This part hangs under the floor of a small robot's turret and holds the outer ring of the bearing on which the turret turns. 400 are needed a year.

Heights count down from the floor's underside, radii from the turning axis.

- Bearing: outer ring 66 mm diameter, 8 mm wide, from 2 to 10 mm down. Only the outer 2 mm of the ring's face may be touched.
- The floor has a centring recess, 57 mm diameter and 2 mm deep.
- A flat ring below clamps the bearing. Four M4 bolts pass up through it, this part and the floor at x = ±20, y = ±32 mm.
- A fixed cap of 53 mm diameter stands inside, from the bearing's upper face to 1 mm above the floor's underside.
- A fixed post passes outside, 48 mm from the axis at its nearest.
- Tilting moment up to 4.5 N m, in dry rooms.

Seat and centring spigot must share one axis, or the turret runs out. I turn both in one chucking from 6061 tube, drill the bolt holes in a jig and anodise the part with the seat masked.

- The seat is 66 mm in diameter and 7.7 mm deep. The 8 mm ring stands 0.3 mm proud, so the clamping ring grips the bearing and not the housing.
- The shoulder touches the ring only from 62 to 66 mm. Inside that, a 0.5 mm relief keeps the turning parts apart.
- The spigot is 56.97 mm in diameter and 1.8 mm high, so it centres in the recess without reaching its bottom. Its 54.5 mm bore clears the cap by 0.75 mm all round.
- The outside is 88 mm. That leaves 4 mm of wall beyond the 4.5 mm bolt holes and 4 mm to the post. Between holes and seat there are 2.5 mm.

The model, in OpenSCAD:

```openscad
// Bearing housing. z counts up from its lower face, where the seat opens; the floor's underside is at z = 9.7.
// SLEW_Z, HOUSING_Z and FLOOR_Z count from the bench on which the robot stands.

$fn = 180;
eps = 0.01;

CLEAR_M4 = 4.5;
SLIP = 0.03;
LEAD = 0.3;  // lead-in chamfer
SLEW_D = 66;
SLEW_W = 8;
SLEW_Z = 20;
SLEW_OUTER = 62;
SLEW_RELIEF = 0.5;
CLAMP_GAP = 0.3;  // between this part and the clamping ring, which bears on the bearing alone
HOUSING_D = 88;
SPIGOT_D = 57;
SPIGOT_BORE = 54.5;
SPIGOT_H = 2;
HOUSING_Z = SLEW_Z + CLAMP_GAP;
FLOOR_Z = 30;
CHEEK_Y = 28;
CHEEK_T = 8;
CHEEK_MID = CHEEK_Y + CHEEK_T / 2;
BOLT_X = [-20, 20];

BOLTS = [for (side = [-1, 1], x = BOLT_X) [x, side * CHEEK_MID]];

top = FLOOR_Z - HOUSING_Z;
shoulder = SLEW_Z + SLEW_W - HOUSING_Z;
spigot = SPIGOT_D - SLIP;
tip = top + SPIGOT_H - 0.2;

// A half section through [diameter, z] points, revolved about z.
module turned(outline) {
    rotate_extrude()
        polygon([for (p = outline) [p[0] / 2, p[1]]]);
}

module through(points, d) {
    for (p = points)
        translate([p[0], p[1], -eps])
            cylinder(d = d, h = top + 2 * eps);
}

difference() {
    turned([
        [SLEW_D + 2 * LEAD, 0],
        [HOUSING_D, 0],
        [HOUSING_D, top],
        [spigot, top],
        [spigot, tip - LEAD],
        [spigot - 2 * LEAD, tip],
        [SPIGOT_BORE, tip],
        [SPIGOT_BORE, shoulder + SLEW_RELIEF],
        [SLEW_OUTER, shoulder + SLEW_RELIEF],
        [SLEW_OUTER, shoulder],
        [SLEW_D, shoulder],
        [SLEW_D, LEAD]
    ]);
    through(BOLTS, CLEAR_M4);
}
```
